We need 2,000 covers a year for small circuit boards on a camera drone, out in sun and dew. A board is 70 x 36 x 1.6 mm, with four 2.4 mm holes on 62 x 26 mm, and needs 12 mm of height on the side that faces the mounting wall. That wall is 2 mm thick and in one place only 46 mm wide. It has two 2.4 mm holes, at (-38, -11) and (38, 11) from the box's centre, for 2.2 x 9.5 mm tapping screws from behind. In another place two M3 screw heads stand 3 mm out of the wall into the box, at (-10, -11) and (10, -11). A programming lead must reach the board without taking the cover off; the opening takes a plug for a 6.5 mm hole.

ASA keeps its strength and colour in sunlight, and at this number moulding makes shell, posts and bosses in one shot. The box is 90 x 44 x 27 mm with 2 mm walls. It narrows by 1.5° toward its closed end, so it leaves a simple two-part mould that closes at the rim.

The board hangs on four 8 mm posts from the closed end, with 15.4 mm left to the rim for its parts. Over the two M3 screw heads 15.4 - 3 = 12.4 mm is left, 0.4 mm more than the board needs. That sets the box's depth: at 25 mm only 10.4 mm would be left there, 1.6 mm too little. The posts' cored holes take tapping screws directly.

The two fixing bosses stand beyond the board's ends, which is what makes the box 90 mm long. A rib ties each one to its end wall. The lead's port would be an undercut in the mould, so it is drilled afterwards, at 6.5 mm, in one long side.

CAD program (OpenSCAD, mm):

```openscad
// Board box. A plugged port in its side lets a programming lead in.

$fn = 96;
eps = 0.01;

DRAFT = 0.6;
TAPPING_PILOT = 1.85;
PORT_HOLE = 6.5;
BOX_PORT = [-30, 8];
BOX_DRAFT = 1.5;
BOX = [90, 44, 27];
BOX_R = 6;
BOX_WALL = 2;
BOX_SCREWS = [[-38, -11], [38, 11]];
BOX_POSTS = [62, 26];
BOX_POST_H = 8;
BOX_BOARD_Z = BOX[2] - BOX_WALL - BOX_POST_H;
BOX_BOSS = 4.8;

length = BOX[0];
width = BOX[1];
height = BOX[2];

function corners(width, length) =
    [for (i = [-1, 1], j = [-1, 1]) [i * width / 2, j * length / 2]];

// A disc drawn up from z = 0 (down, if the height is negative), narrowing by the draft.
module drafted_disc(d, height) {
    h = abs(height);
    mirror([0, 0, height < 0 ? 1 : 0])
        cylinder(h = h, r1 = d / 2, r2 = d / 2 - h * tan(DRAFT));
}

// A rectangle drawn down from z = 0, narrowing by the draft.
module drafted_rib(width, length, depth) {
    inset = 2 * depth * tan(DRAFT);
    mirror([0, 0, 1])
        linear_extrude(height = depth, scale = [1 - inset / width, 1 - inset / length])
            square([width, length], center = true);
}

// A drafted block with round corners and a filleted top, continued below z = 0 by extra.
module rounded_block(length, width, height, radius, fillet, extra = 0) {
    steps = 24;
    arc_x = radius - (height - fillet) * tan(BOX_DRAFT) - fillet / cos(BOX_DRAFT);
    arc = [for (i = [0 : steps])
        let (a = BOX_DRAFT + (90 - BOX_DRAFT) * i / steps)
        [arc_x + fillet * cos(a), height - fillet + fillet * sin(a)]];
    hull()
        for (p = corners(length - 2 * radius, width - 2 * radius))
            translate(p)
                rotate_extrude()
                    polygon(concat(
                        [[0, -extra], [radius + extra * tan(BOX_DRAFT), -extra]],
                        arc,
                        [[0, height]]
                    ));
}

// Cored holes for tapping screws, upward from z.
module pilots(z, points, depth) {
    for (p = points)
        translate([p[0], p[1], z - eps])
            drafted_disc(TAPPING_PILOT, depth + eps);
}

module port() {
    translate([BOX_PORT[0], width / 2, 0])
        rotate([BOX_DRAFT, 0, 0])
            translate([0, 0.5, BOX_PORT[1]])
                rotate([90, 0, 0])
                    cylinder(h = BOX_WALL + 1, d = PORT_HOLE);
}

difference() {
    union() {
        difference() {
            rounded_block(length, width, height, BOX_R, 3);
            rounded_block(length - 2 * BOX_WALL, width - 2 * BOX_WALL, height - BOX_WALL,
                          BOX_R - BOX_WALL, 1, extra = eps);
        }
        for (p = BOX_SCREWS) {
            translate([p[0], p[1], height - 1])
                drafted_disc(BOX_BOSS, 1 - height);
            translate([p[0] + 2.8 * sign(p[0]), p[1], height - 1.5])
                drafted_rib(5.6, 1.4, height - 3.5);
        }
        for (p = corners(BOX_POSTS[0], BOX_POSTS[1]))
            translate([p[0], p[1], height - BOX_WALL + eps])
                drafted_disc(BOX_BOSS, -BOX_POST_H - eps);
    }
    pilots(0, BOX_SCREWS, 9);
    pilots(BOX_BOARD_Z, corners(BOX_POSTS[0], BOX_POSTS[1]), BOX_POST_H + 0.5);
    port();
}
```
